- Job: join a stainless end plate to an alumina tube, vacuum-tight, without cracking the ceramic as the joint cools.
- Datum: the tube's ground end face, flat from 66.6 to 75.4 mm across.
- The plate's seat lies parallel to it, 7 mm further out. The plate bears on a flat up to 67.5 mm across at the fixed end and 64 mm at the moving end, and has a centring spigot 59.5 mm across and 1 mm high.
- A field shield on the same axis, 54 mm across, passes through the middle.
- The plate joint is made near 900 °C and the ceramic joint near 800 °C. At brazing heat the spigot grows by about 1 mm.
- Load: 0.1 MPa of air from outside, for life.
- 24,000 a year, two in each bottle.

The ring has to follow the ceramic and give way to the steel. Kovar expands nearly as little as alumina, and a 0.46 mm sheet yields before it loads the ceramic heavily. Air on the closed end gives 0.1 × π/4 × 71² = 400 N. Spread over 102 mm² of wall, that is only 4 MPa. The floor bends, though: at the moving end the wall stands 3.3 mm outside the plate's seat. Round the wall the load is 1.8 N/mm, which gives at worst 6 × 1.8 × 3.3 / 0.46² = 170 MPa in the floor. Annealed Kovar yields near 300 MPa, so thin sheet is strong enough.

At this volume I draw it as a flanged cup, pierce the floor and plate it with nickel for the braze. The cup is 71 mm across and 7 mm high. Its flange reaches 75 mm and stays within the ceramic's flat face. The floor's inside corner radius is 1.2 mm, which leaves the underside flat to 67.7 mm, just enough for the plate's seat. The 60 mm hole has 0.5 mm of play on the spigot when cold. Most of that closes at brazing heat, so the ring is centred but not stretched.

The model, in FreeCAD:

```python
"""Seal ring."""

import math

import FreeCAD as App
import Part
from FreeCAD import Vector

SEAL_RING = dict(d=71, high=7, t=0.46, bend=1.2, hole=60, flange=75, flare=0.5)  # thin, so that it yields between plate and ceramic


def arc(centre, radius, *angles):
    """Arc in the XZ plane through three angles, in degrees from +x towards +z."""
    points = [
        centre + Vector(radius * math.cos(math.radians(a)), 0, radius * math.sin(math.radians(a)))
        for a in angles
    ]
    return Part.Arc(*points)


def drawn_cup(d, high, t, bend, hole, flange, flare):
    """Floor on z = 0, mouth upward."""
    bend_centre = Vector(d / 2 - t - bend, 0, t + bend)
    flare_centre = Vector(d / 2 + flare, 0, high - t - flare)

    # Outside of the cup, from the hole to the rim
    outer_bend = arc(bend_centre, bend + t, -90, -45, 0)
    outer_flare = arc(flare_centre, flare, 180, 135, 90)
    # Inside of the cup, from the rim back to the hole
    inner_flare = arc(flare_centre, flare + t, 90, 135, 180)
    inner_bend = arc(bend_centre, bend, 0, -45, -90)

    hole_bottom = Vector(hole / 2, 0, 0)
    hole_top = Vector(hole / 2, 0, t)
    rim_bottom = Vector(flange / 2, 0, high - t)
    rim_top = Vector(flange / 2, 0, high)

    profile = [
        Part.LineSegment(hole_bottom, outer_bend.StartPoint),
        outer_bend,
        Part.LineSegment(outer_bend.EndPoint, outer_flare.StartPoint),
        outer_flare,
        Part.LineSegment(outer_flare.EndPoint, rim_bottom),
        Part.LineSegment(rim_bottom, rim_top),
        Part.LineSegment(rim_top, inner_flare.StartPoint),
        inner_flare,
        Part.LineSegment(inner_flare.EndPoint, inner_bend.StartPoint),
        inner_bend,
        Part.LineSegment(inner_bend.EndPoint, hole_top),
        Part.LineSegment(hole_top, hole_bottom),
    ]
    face = Part.Face(Part.Wire([curve.toShape() for curve in profile]))
    return face.revolve(Vector(0, 0, 0), Vector(0, 0, 1), 360)


result = drawn_cup(**SEAL_RING)
Part.show(result)
```
